An M5 set screw, 6 mm long, clamps a belt pulley on the round side of a ground steel shaft. The shaft must not be marked, or the pulley would not slide off for service. This part lies in the screw's threaded hole, between the end of the screw and the shaft, and passes on the clamping force. The hole has a core of 4.2 mm and is about 10 mm deep from the shaft to the tooth grooves, above which nothing may stand. Shafts are 14 or 38 mm in diameter. Four pulleys in each arm use one, so 6,000 are needed a year.

It has to be softer than the shaft, so that it gives way and the shaft does not. Brass C360 does that, and it turns cleanly from rod at this volume.

The diameter is 4 mm, which drops through the 4.2 mm core of the thread with 0.1 mm to spare on each side and still covers the screw's flat end. The length is 2 mm. With the 6 mm screw behind it the stack is 8 mm high, so the screw ends about 2 mm below the tooth grooves. Both ends are flat: the inner one beds onto the shaft when the screw is tightened, so one piece serves both shaft diameters and goes in either way round.

CAD program (FreeCAD, mm):

```python
"""Brass bushing M5."""

import FreeCAD as App
import Part
from FreeCAD import Vector

BUSHINGS = {5: (4, 2), 4: (3.2, 2), 3: (2.4, 0.8)}  # diameter and length of the brass pad under the set screw on the shaft's round side, by the screw's thread
thread = 5

d, length = BUSHINGS[thread]

result = Part.makeCylinder(d / 2, length)
Part.show(result)
```
